This handle carries one blade of a plier-type claw clipper and hangs the tool on a 6 mm peg. We need 200,000 a year. Origin on the pivot, x to the nose, y outward, shear plane z = 0.

Blade tang, z -2.5 to 0: inner corners (-12, 4.2), (-18.6, 4.8), (-18.6, 9.3), (-28, 9.3), (-44, 13.8), (-80, 13.4); outer (-80, 16.8), (-46, 18.1), (-24, 14.6). It has a 3.5 mm hole at (-13.7, 9.6).

Return spring: 7 mm outside, along y at x = -23.2, z = 0, seated at y = 8, 25 N.

Opposite arm: its head's face lies at y = -2.4 when locked; stop it 4° further closed. Opened by 26°, its blade's heel (z 0 to 2.5) arrives at (-10.8, 5.5) with 20 N and must stop.

A soft grip, 1.5 mm thick, covers the outer edge beyond the arc (-24, 12.8), (-58, 15.3), (-86, 14.2). The hand presses there with 200 N.

ABS is moulded round the tang and fills its hole, so nothing has to be fastened. The mould parts in the middle plane, with 1.5° of draft, and a side core forms the 7.4 mm spring pocket. Pins pinch the tang while the plastic flows; the grip later fills their 2 mm holes.

The bar is 12 mm thick at the head, to spread the hand's force, and thins toward the tail. Its inner web is only 4.4 mm thick, and 2 mm grooves core the heaviest places, against sink.

A shoulder on the head, 6.5 x 6 mm and sloped by 4°, meets the opposite head flat. With 200 N at the grip's rear it takes 200 x 86 / 15 = 1150 N, or about 29 MPa; ABS yields near 40. A small buttress, cut to the shape of the other blade's heel, ends the opening. The tail has a hole of 7.6 mm at its narrowest, which passes the peg easily.

The model, in FreeCAD:

```python
"""Hanging handle."""

from math import radians, sin, sqrt, tan
import FreeCAD as App
import Part
from FreeCAD import Vector

HALF, DRAFT = 6, 1.5  # half the thickness of a handle's head; draft of moulded walls
SQUEEZE, OPENING = 4, 26  # travel of the arms each way from the locked pose
BLADE_T = 2.5
JAW = [(-7, 14.3, 5), (18.8, 3.2, 1.3), (20.7, 0.6, 4.7), (25.9, 0.6, 4.7), (27.7, 2.9, 1.3), (30.9, 2.9, 1.3),
       (31.6, -1.6, 10), (29.9, -6.2, 2.5), (-7.45, -11.55, 0.6), (-7.25, -9.7, 0.8), (-5.2, -7.9, 3),
       (-8.8, 1.2, 6)]
TANG = [(-12, 4.2, 3), (-18.6, 4.8, 2), (-18.6, 9.3, 1.5), (-28, 9.3, 6), (-44, 13.8, 20), (-62, 14, 40),
        (-80, 13.4, 1.5), (-80, 16.8, 1.5), (-63, 18.2, 40), (-46, 18.1, 30), (-24, 14.6, 20)]  # backs the grip
NOTCH, NOTCH_R, EDGE_ANGLE = (23.3, 6), 5.7, 45
ANCHOR, ANCHOR_D = (-13.7, 9.6), 3.5  # hole in the tang, which the ABS fills
BOW = [((-4, 15.2), (-11, -16), HALF), ((-13, 17), (-17, -9.5), HALF), ((-22, 18.6), (-23, -2.6), HALF),
       ((-31, 20), (-29.5, 4.8), HALF), ((-40, 21), (-37, 11), HALF), ((-50, 21.8), (-47, 13.2), HALF),
       ((-60, 22), (-58, 13.7), 5.8), ((-70, 21.8), (-68, 13.7), 5.4), ((-80, 21), (-78, 13.4), 4.9),
       ((-89, 19.4), (-86, 12.8), 4.4), ((-96.5, 16.5), (-91.5, 11), 3.9), ((-102, 11), (-95, 7.5), 3.4),
       ((-104, 1), (-96, 1), 3)]
FRONT, FRONT_R, HEAD_GAP = [(-13.2, 5.5), (-6.3, 16)], 1.5, 4.8
NUB, NUB_W, NUB_HALF = (-11.4, 6.6), 6, 5.6
HEEL_SEAT = [(-12, 2.6), (-9.8, 4.2), (-9.8, 6.3), (-12, 6.3)]  # the opening stop, a buttress on the nub
WEB_HALF, EDGE_R = 2.2, 0.6
WEB_EDGE = [(-29, 1), (-35.3, 7), (-42.5, 9.7), (-56, 10.7), (-70, 11), (-77, 10.9), (-81.2, 8.3), (-83, 5), (-83.4, 1)]
WEB_ROOT = [(-99, 1), (-96, 12), (-80, 17), (-40, 17), (-25, 1)]  # inside the bow
HANGING_TAIL = [(-106, 3), (-83, 1.8)]
HANG_HOLE, HANG_D = (-88.3, 7.2), 7.6
SHOULDER_X, SHOULDER_Z = (-18.5, -12), (5, -1)  # the closing stop, on the hanging handle's head
GROOVE_W = 2
TAIL_GROOVE = [(-88.5, 15.8), (-94.5, 13.3), (-98.3, 9.2)], -1.2
HEAD_GROOVE = [(-14, 9.6), (-23, 10.6), (-32, 10.9)], 2
GRIP_EDGE, GRIP_CORNER = [(-24, 12.8), (-58, 15.3), (-86, 14.2)], 1.5
GRIP_T = 1.5
PROPS, PROP_D = [(-48, 16.6), (-71, 16.2)], 2  # mould pins pinch the tang here; the grip fills their holes
KEY = (-83, 15.8)  # a hole behind the tang's end keys the grip
SPRING_X, SEAT_Y, POCKET_D = -23.2, 8, 7.4


def outline(corners):
    """A closed outline through (x, y, radius) corners."""
    arcs = []
    for i, (x, y, r) in enumerate(corners):
        corner = Vector(x, y, 0)
        back = (Vector(*corners[i - 1][:2], 0) - corner).normalize()
        ahead = (Vector(*corners[(i + 1) % len(corners)][:2], 0) - corner).normalize()
        half = back.getAngle(ahead) / 2
        start = corner + back * (r / tan(half))
        middle = corner + (back + ahead).normalize() * (r / sin(half) - r)
        end = corner + ahead * (r / tan(half))
        arcs.append((start, middle, end))
    edges = []
    for i, arc in enumerate(arcs):
        edges.append(Part.makeLine(arcs[i - 1][2], arc[0]))
        edges.append(Part.Arc(*arc).toShape())
    return Part.Wire(edges)


def drafted(corners, height, draft):
    """A prism on counterclockwise corners, whose walls lean in as they rise."""
    inset = height * tan(radians(draft))
    base = [Vector(*c, 0) for c in corners]
    top = []
    for i, corner in enumerate(base):
        back = (base[i - 1] - corner).normalize()
        ahead = (base[(i + 1) % len(base)] - corner).normalize()
        top.append(corner + (back + ahead) * (inset / ahead.cross(back).z) + Vector(0, 0, height))
    return Part.makeLoft([Part.makePolygon([*points, points[0]]) for points in (base, top)], True, True)


def pin(diameter, length, draft, base, direction=(0, 0, 1)):
    """A round mould pin that widens from its base."""
    r = diameter / 2
    return Part.makeCone(r, r + length * tan(radians(draft)), length, Vector(*base), Vector(*direction))


def with_mirror(shape):
    """A shape joined to its mirror image below the parting plane."""
    return shape.fuse(shape.mirror(Vector(0, 0, 0), Vector(0, 0, 1)))


def bow(ribs):
    """The upper half of a bar, lofted through ribs."""
    wires = []
    for outer, inner, half in ribs:
        start = Vector(*outer, 0)
        across = Vector(*inner, 0) - start
        w, lean = across.Length, 1.2 + 0.8 * (HALF - half)
        across.normalize()
        curves = []
        for poles in (
            # the rounded outer edge, from the parting line to the flat top
            [(0, 0), (0.1, 0.6 * half), (0.4 * half, half), (1.1 * half, half)],
            [(w - 0.6, half), (w + 0.4, half), (w + lean / 2, 0.8 * half), (w + lean, 0)],
        ):
            curve = Part.BezierCurve()
            curve.setPoles([start + across * x + Vector(0, 0, z) for x, z in poles])
            curves.append(curve)
        first, last = curves
        wires.append(Part.Wire([
            first.toShape(),
            Part.makeLine(first.getPole(4), last.getPole(1)),
            last.toShape(),
            Part.makeLine(last.getPole(4), first.getPole(1)),
        ]))
    return Part.makeLoft(wires, True, False, False, 8)


def grip_room():
    """The recess that the grip fills: all outside its edge, less the handle's core."""
    front, middle, rear = (Vector(*p, 0) for p in GRIP_EDGE)
    core = bow([((x, y - GRIP_T), inner, half - 0.8 * GRIP_T) for (x, y), inner, half in BOW[1:11]])
    for x, y in [*PROPS, KEY]:
        core = core.cut(pin(PROP_D, HALF, DRAFT, (x, y, 0)))
    core = with_mirror(core)

    circle = Part.Arc(rear, middle, front).toShape().Curve
    centre, radius = circle.Center, circle.Radius
    wires = []
    for z in (0, HALF + 1):
        out = z * tan(radians(DRAFT))
        r = GRIP_CORNER + out
        corners = []
        for end, side in ((rear, Vector(-1, 0, 0)), (front, Vector(1, 0, 0))):
            x = end.x - side.x * GRIP_CORNER
            y = centre.y + sqrt((radius + GRIP_CORNER) ** 2 - (x - centre.x) ** 2)
            pivot = Vector(x, y, 0)
            down = (centre - pivot).normalize()
            corners.append([pivot + side * r, pivot + (side + down).normalize() * r, pivot + down * r])
        at_rear, at_front = corners
        crest = centre + (middle - centre).normalize() * (radius - out)
        top_front, top_rear = Vector(front.x + out, 26 + out, 0), Vector(rear.x - out, 26 + out, 0)
        wire = Part.Wire([
            Part.Arc(*at_rear).toShape(),
            Part.Arc(at_rear[2], crest, at_front[2]).toShape(),
            Part.Arc(*reversed(at_front)).toShape(),
            Part.makeLine(at_front[0], top_front),
            Part.makeLine(top_front, top_rear),
            Part.makeLine(top_rear, at_rear[0]),
        ])
        wires.append(wire.translated(Vector(0, 0, z)))
    return with_mirror(Part.makeLoft(wires, True, True)).cut(core)


def spring_pocket():
    """The drafted pin that forms a spring seat."""
    return pin(POCKET_D, SEAT_Y, 1, (SPRING_X, SEAT_Y, 0), (0, -1, 0))


def blade():
    """What both blades share: jaw, heel, tang and bevel."""
    plate = Part.Face(outline(JAW + TANG)).extrude(Vector(0, 0, -BLADE_T))
    plate = plate.cut(Part.makeCylinder(ANCHOR_D / 2, BLADE_T, Vector(*ANCHOR, -BLADE_T)))
    bevel = Part.makeCone(  # on the outer face
        NOTCH_R + BLADE_T / tan(radians(EDGE_ANGLE)), NOTCH_R, BLADE_T, Vector(*NOTCH, -BLADE_T)
    )
    return plate.cut(bevel)


def handle(tail):
    """What both handles share: bow, web, nub, heel seat, grip recess and spring pocket."""
    along = (Vector(*FRONT[1], 0) - Vector(*FRONT[0], 0)).normalize()
    ahead = Vector(along.y, -along.x, tan(radians(DRAFT))).normalize()

    spline = Part.BSplineCurve()
    spline.interpolate([Vector(*p, 0) for p in WEB_EDGE])
    root = Part.makePolygon([Vector(*p, 0) for p in [WEB_EDGE[-1], *WEB_ROOT, WEB_EDGE[0]]])
    web = Part.Face(Part.Wire([spline.toShape(), *root.Edges])).extrude(Vector(0, 0, WEB_HALF))
    web = web.makeFillet(
        EDGE_R,
        [e for e in web.Edges if isinstance(e.Curve, Part.BSplineCurve) and e.CenterOfMass.z > WEB_HALF / 2],
    )

    x, y = NUB
    nub = drafted([(x - NUB_W, y - NUB_W), (x, y - NUB_W), (x, y), (x - NUB_W, y)], NUB_HALF, DRAFT)
    nub = nub.makeFillet(2 * EDGE_R, [e for e in nub.Edges if e.CenterOfMass.z > NUB_HALF - 0.1])

    body = (
        bow(BOW)
        .cut(Part.makeBox(400, 100, 400, Vector(-200, -100, -200)))
        .cut(Part.makeCylinder(200, 100, Vector(*FRONT[0], 0), ahead))
    )
    edges = [
        e
        for f in body.Faces
        if isinstance(f.Surface, Part.Plane) and f.Surface.Axis.cross(ahead).Length < 1e-4
        for e in f.Edges
        if min(e.CenterOfMass.y, e.CenterOfMass.z) > 1
    ]
    body = body.makeFillet(FRONT_R, edges)
    envelope = drafted(
        [*tail, (-30, HEAD_GAP / 2), (0, HEAD_GAP / 2), (0, 30), (tail[0][0], 30)], HALF + 1, DRAFT
    )
    body = with_mirror(body.fuse(web).fuse(nub).common(envelope))

    # takes the shape of the other blade's heel, fully open
    heel = Part.Face(outline([(x, -y, r) for x, y, r in JAW + TANG])).extrude(Vector(0, 0, BLADE_T))
    heel = heel.rotated(Vector(0, 0, 0), Vector(0, 0, 1), OPENING)
    seat = Part.Face(Part.makePolygon([Vector(*p, 0) for p in [*HEEL_SEAT, HEEL_SEAT[0]]]))
    seat = seat.extrude(Vector(0, 0, BLADE_T)).cut(heel)
    return body.fuse(seat).cut(grip_room()).cut(spring_pocket())


def groove(path, floor):
    """A drafted groove in the underside, which faces up as the handle is drawn."""
    points = [Vector(*p, 0) for p in path]
    arc = Part.Arc(*points).toShape()
    centre = arc.Curve.Center
    wires = []
    for z, width in ((floor, GROOVE_W), (HALF + 1, GROOVE_W + 0.4)):
        r = width / 2
        outer = [p + (p - centre).normalize() * r for p in points]
        inner = [p - (p - centre).normalize() * r for p in points]
        slot = Part.Wire([
            Part.Arc(*outer).toShape(),
            Part.Arc(outer[2], points[2] + arc.tangentAt(arc.LastParameter) * r, inner[2]).toShape(),
            Part.Arc(*reversed(inner)).toShape(),
            Part.Arc(inner[0], points[0] - arc.tangentAt(arc.FirstParameter) * r, outer[0]).toShape(),
        ])
        wires.append(slot.translated(Vector(0, 0, z)))
    return Part.makeLoft(wires, True, True)


def shoulder():
    """The block that meets the lock handle's head once the edges have passed each other."""
    corners = [(x, y) for x in SHOULDER_X for y in (HEAD_GAP, -HEAD_GAP / 2 - x * tan(radians(SQUEEZE)))]
    corners = [*corners[:2], *corners[:1:-1]]
    above, below = (drafted(corners, abs(z), 0.6) for z in SHOULDER_Z)
    return above.fuse(below.mirror(Vector(0, 0, 0), Vector(0, 0, 1)))


def hanging_moulding():
    part = handle(HANGING_TAIL).fuse(shoulder())
    part = part.cut(groove(*TAIL_GROOVE)).cut(groove(*HEAD_GROOVE))
    for side in (1, -1):
        part = part.cut(pin(HANG_D, HALF, 5, (*HANG_HOLE, 0), (0, 0, side)))
    return part


result = hanging_moulding().cut(blade()).removeSplitter()
Part.show(result)
```
